Please design the lower half of a quadcopter's motor pod. It traps the motor, cools it and serves as a landing leg for a 50 g craft. Four per craft makes 800,000 a year.

Datum: motor axis, with z 0 at the leg's tip. The motor is 7 mm across and its lower end sits at z 8.4. The pod's upper sleeve ends at z 19.8. A 6 mm wide arm arrives from -x with its underside at z 16.7. On +x a springy loop hangs from the sleeve: its crossbar has its inner face at radius 4.5 and its top at z 16.7, and the opening above it is 3.4 wide.

Two 0.6 mm leads leave the motor's base and must reach the arm's underside. Two of the four cups also take a rubber foot from below, with a stem 2.4 across and 2.2 long and a 3 mm barb behind it. Stay within 6 mm of the axis, since pods pass each other when stowed.

One ABS moulding can serve all four pods if every cup has the foot hole, used or not. The hole is 2.3 mm for the 2.4 mm stem, through a floor 2.2 mm thick, with room above for the barb.

The cup tapers from 9.6 mm across at the rim to about 4 at the rounded tip, with walls of about 1.1 mm round the motor. Crush ribs at 6.9 mm grip the can. A ledge at z 8.2 stops it from dropping and leaves 0.2 mm under it.

On the arm's side the wall bulges out round a groove for the leads, and a 6.1 mm slot takes the arm. Opposite, a lug 3.2 mm wide stands 0.35 mm past the loop's inner face. It is ramped on top, so the cup snaps in when pushed up, and flat below, so the crossbar holds it.

Three windows, 2.8 mm wide, let air reach the can. Each needs a slide in the mould, and the outer slide also forms the lug.

The model, in CadQuery:

```python
"""Motor cup."""

from math import radians, tan

import cadquery as cq

PIN_SLOPE = tan(radians(0.6))
WALL = 1.1
PLAY = 0.2
LEAD_IN = 0.3
ARM_W = 6
BEAM_Z = (16.7, 17.8, 20.4, 21.2)  # bottom, top of the upright flank, flat by the root, crest
SLEEVE_TOP_Z = 25.5
CUP_TOP_Z = 19.8
CUP = ((4.8, CUP_TOP_Z), (4.7, 14), (4.55, 8.2), (2.2, 0))  # radius and z
CUP_WINDOW_W, CUP_WINDOW_Z, CUP_RECESS_R = 2.8, (8.4, 13.4, 15.8), 4.4
BULGE = ((-2.4, 3.15, BEAM_Z[0] - 0.1), (-2.4, 3.05, 8.2), (-0.5, 1.7, 0.8))  # centre, radius, z
GROOVE = ((-3.25, 1.2, 17), (-3.25, 1.1, 8.2), (-1.0, 1.0, 3.6))  # for the leads
LUG_W, LUG_Z, LUG_BARB = 3.2, (16.8, 19.3), 0.35
LOOP_R = 4.5
FOOT_STEM_L = 2.2
FOOT_HOLE_D = 2.3
MOTOR_D = 7
MOTOR_L = 16
MOTOR_TOP_Z = SLEEVE_TOP_Z - WALL
MOTOR_FOOT_Z = MOTOR_TOP_Z - MOTOR_L
MOTOR_RIBS_D, MOTOR_RIB_R = MOTOR_D - 0.1, 0.3  # four crush ribs grip the can


def block(x, y, z):
    """The box between three pairs of limits."""
    size = [abs(b - a) for a, b in (x, y, z)]
    return cq.Workplane().box(*size, centered=False).translate((min(x), min(y), min(z)))


def bore(d, z_mouth, z_end, lead_in=LEAD_IN):
    """A plain hole with a lead-in at its mouth."""
    way, r = (1 if z_end > z_mouth else -1), d / 2
    return turned([(0, z_mouth), (r + lead_in, z_mouth), (r, z_mouth + way * lead_in), (r, z_end), (0, z_end)])


def seat(d, z_mouth, z_end, grip):
    """A drafted hole with a lead-in, plain over its last stretch."""
    way, r = (1 if z_end > z_mouth else -1), d / 2
    mouth = r + (abs(z_end - z_mouth) - grip) * PIN_SLOPE
    return turned([
        (0, z_mouth), (mouth + LEAD_IN, z_mouth), (mouth, z_mouth + way * LEAD_IN),
        (r, z_end - way * grip), (r, z_end), (0, z_end),
    ])


def turned(profile):
    return cq.Workplane("XZ").polyline(profile).close().revolve(360, (0, 0, 0), (0, 1, 0))


def motor_seat(z_mouth, z_end, z_ribs):
    """A drafted bore with four straight crush ribs, which start with a lead-in at z_ribs."""
    way = 1 if z_end > z_mouth else -1
    rib = turned([
        (0, z_ribs), (0.1, z_ribs), (MOTOR_RIB_R, z_ribs + way),
        (MOTOR_RIB_R, z_end + way), (0, z_end + way),
    ]).translate((MOTOR_RIBS_D / 2 + MOTOR_RIB_R, 0, 0))
    room = seat(MOTOR_D, z_mouth, z_end, 0.5)
    for angle in (45, 135, 225, 315):
        room = room.cut(rib.rotate((0, 0, 0), (0, 0, 1), angle))
    return room


def leaning(rows):
    """A round body through circles (centre x, radius, z)."""
    circles = [cq.Wire.makeCircle(r, cq.Vector(x, 0, z), cq.Vector(0, 0, 1)) for x, r, z in rows]
    return cq.Workplane(obj=cq.Solid.makeLoft(circles, True))


def cup_window(reach=8):
    """A cooling window on +x with the shallow recess above it."""
    low, high, top = CUP_WINDOW_Z
    return (
        cq.Workplane("XZ", origin=(0, CUP_WINDOW_W / 2, 0))
        .polyline([
            (2.6, low + 0.5), (3.4, low + 0.3), (4.6, low - 1.2), (reach, low - 1.2),
            (reach, top), (CUP_RECESS_R, top), (CUP_RECESS_R, high), (2.6, high),
        ])
        .close()
        .extrude(CUP_WINDOW_W)
    )


CUP_WINDOWS = (0, 90, -90)

seat_z = MOTOR_FOOT_Z - PLAY
cup = turned([(0, 0), *reversed(CUP), (0, CUP_TOP_Z)]).edges("<Z").fillet(0.4)
cup = cup.union(leaning(BULGE))
cup = cup.cut(block((CUP_RECESS_R, 8), (-ARM_W, ARM_W), (CUP_WINDOW_Z[2], CUP_TOP_Z)))  # flat under the snap loop
lug = (  # ramped on top
    cq.Workplane("XZ", origin=(0, LUG_W / 2, 0))
    .polyline([
        (MOTOR_D / 2, LUG_Z[0]), (LOOP_R + LUG_BARB, LUG_Z[0]), (LOOP_R + LUG_BARB, LUG_Z[0] + 0.6),
        (CUP_RECESS_R, LUG_Z[1]), (MOTOR_D / 2, LUG_Z[1]),
    ])
    .close()
    .extrude(LUG_W)
)
cup = cup.union(lug)
# motor seat, lead room and foot hole
cup = cup.cut(motor_seat(CUP_TOP_Z, seat_z, BULGE[0][2]))
cup = cup.cut(turned([
    (0, seat_z), (MOTOR_D / 2 - 0.35, seat_z), (MOTOR_D / 2 - 0.4, seat_z - 1),
    (FOOT_HOLE_D / 2 + 0.5, FOOT_STEM_L), (0, FOOT_STEM_L),
]))
cup = cup.cut(bore(FOOT_HOLE_D, 0, FOOT_STEM_L + 1, 0.2))
cup = cup.cut(leaning(GROOVE))
cup = cup.cut(block((-8, 0), (-ARM_W / 2 - 0.05, ARM_W / 2 + 0.05), (BULGE[0][2], CUP_TOP_Z + 1)))  # slot for the arm
for angle in CUP_WINDOWS:
    cup = cup.cut(cup_window().rotate((0, 0, 0), (0, 0, 1), angle))

result = cup
```
